Needed: the left half of a model excavator's dipper, the link between boom and bucket. It is split along its middle plane. Datum: the boom pivot; u towards the bucket, v to the side of the rams, widths from the split; mm.

- Pivots at (0, 0) and (144, 0): 5 mm bushes, 13 long across both halves. Boom and bucket straddle the dipper with 13.6 between their cheeks.
- Dipper ram (−35, 16) and bucket ram (22, 24.5): 8 mm ball eyes on the middle plane, 2.95 mm pins with head and clip 15 apart; 100 N each.
- Rocker pivot (128, 0): 2.9 mm pin; the rocker's inner face is 10.4 out.
- Right half: two 2 × 8 dowels.

Two pairs of 1.4 mm leads pass the left side near (8, 15) and need guiding. A plug 5.6 × 3.6 must fit through with them unplugged. Sand; ten a year.

The rams bend the dipper in its own plane, so I print the half in PETG on the split face, with the layers along the link. The cheeks at the ram eyes then hang free, 4.3 mm above the bed, and need support. The bush and pin seats are reamed.

It is 6.5 mm wide, which leaves 0.3 mm play inside the boom's and the bucket's cheeks. Between u 7 and u 102 a cavity 4.5 mm deep leaves a 2 mm side wall; weight out here costs lifting force.

Both ram eyes sit in half of an 8.6 mm slot. Their 9.8 mm bosses reach 7.5 mm out, so each cheek is 3.2 mm thick and matches the pin's 15 mm grip. At the rocker an 8 mm boss reaches 10.1 mm, 0.3 mm short of the rocker, and keeps it from wandering along its pin.

A small loop on the outside, at (8, 15), guides the leads. Its opening is 8 × 5 mm, so the plug passes through. The dowels sit in solid plastic at u −10 and u 108.

The model, in build123d:

```python
"""Dipper left."""

import functools
from build123d import *

PIN = 3                                   # bore for the ram pins and the rocker pin
BUSH_D = 5
DOWEL_SEAT = 2.03
DOWEL_HOLE = 5.5
WALL = 2
CLEVIS_SLOT = 8.6
CLEVIS_W = 15
FOLD_Y = 16.5
DIPPER_L = 144
DIPPER_HALF = 6.5
DIPPER_EYE, BUCKET_BASE, ROCKER_PIVOT, DIPPER_DOWELS = (-35, 16), (22, 24.5), (128, 0), [(-10, 10), (108, 2)]
DIPPER_SIDE = [(-37, 11.7), (-3, -5.5, 8), (11, -6.5), (103, -6.5), (144, -5.5), (144, 5.5), (120, 8.5), (98, 10.5), (57, 14), (30, 16.5, 4),
               (26.5, 25.5), (21.5, 29.3), (-3, 23), (-34.5, 20.8)]
EAR_HALF = 10
DIPPER_LEAD_EYE = (8, 15)
UP = (Align.CENTER, Align.CENTER, Align.MIN)
CUT = Mode.SUBTRACT


def outline(points):
    """A flat shape through (x, y) corners; a third number rounds that corner."""
    with BuildSketch() as shape:
        Polygon(*[p[:2] for p in points], align=None)
        for x, y, *radius in points:
            if radius:
                fillet(shape.vertices().sort_by_distance((x, y, 0))[0], radius[0])
    return shape.sketch


def plate(points, z0, z1, mode=Mode.ADD):
    extrude(Plane.XY.offset(z0) * outline(points), z1 - z0, dir=(0, 0, 1), mode=mode)


def cheek(points, y0, y1, mode=Mode.ADD):
    """An (x, z) outline from y0 to y1."""
    extrude(Plane.XZ.offset(-y0) * outline(points), y1 - y0, dir=(0, 1, 0), mode=mode)


def block(x0, x1, y0, y1, z0, z1, mode=Mode.ADD):
    with Locations(((x0 + x1) / 2, (y0 + y1) / 2, (z0 + z1) / 2)):
        Box(abs(x1 - x0), abs(y1 - y0), abs(z1 - z0), mode=mode)


def posts(points, d, z0, z1, mode=Mode.ADD):
    """Upright bosses or holes."""
    with Locations(*[(x, y, min(z0, z1)) for x, y in points]):
        Cylinder(d / 2, abs(z1 - z0), align=UP, mode=mode)


def dowel_holes(points):
    posts(points, DOWEL_SEAT, 0, DOWEL_HOLE, CUT)


@functools.cache
def dipper_half():
    with BuildPart() as dipper:
        plate(DIPPER_SIDE, 0, DIPPER_HALF)
        posts([(DIPPER_L, 0)], 11.2, 0, DIPPER_HALF)
        posts([DIPPER_EYE, BUCKET_BASE], 9.8, 0, CLEVIS_W / 2)
        posts([ROCKER_PIVOT], 8, 0, EAR_HALF + 0.1)
        for u in (39, 73):                                              # ribs
            plate([(u, -2), (u + 1.6, -2), (u + 4, 11), (u + 2.4, 11)], DIPPER_HALF, DIPPER_HALF + 0.6)
        plate([(-11, -3), (-29, 17), (-29, 25), (-45, 25), (-45, -3)], 0, CLEVIS_SLOT / 2, CUT)
        plate([(8, 30), (14, 17.5), (35, 15), (35, 32)], 0, CLEVIS_SLOT / 2, CUT)
        plate([(7, 14), (30, 13), (57, 12), (102, 8), (102, -4.5), (7, -4.5)], 0, DIPPER_HALF - WALL, CUT)
        posts([(0, 0), (DIPPER_L, 0)], BUSH_D, 0, DIPPER_HALF, CUT)
        posts([DIPPER_EYE, BUCKET_BASE, ROCKER_PIVOT], PIN, 0, FOLD_Y, CUT)
        dowel_holes(DIPPER_DOWELS)
    return dipper.part


with BuildPart() as left:
    add(mirror(dipper_half(), Plane.XY, mode=Mode.PRIVATE))
    u, v = DIPPER_LEAD_EYE                                          # guides the leads and lets their plugs through
    cheek([(u - 5.5, 1 - DIPPER_HALF), (u - 5.5, -DIPPER_HALF - 6.5, 2), (u + 5.5, -DIPPER_HALF - 6.5, 2), (u + 5.5, 1 - DIPPER_HALF)],
          v - 1.5, v + 1.5)
    block(u - 4, u + 4, v - 2, v + 2, -DIPPER_HALF - 5, -DIPPER_HALF, CUT)

result = left.part
```
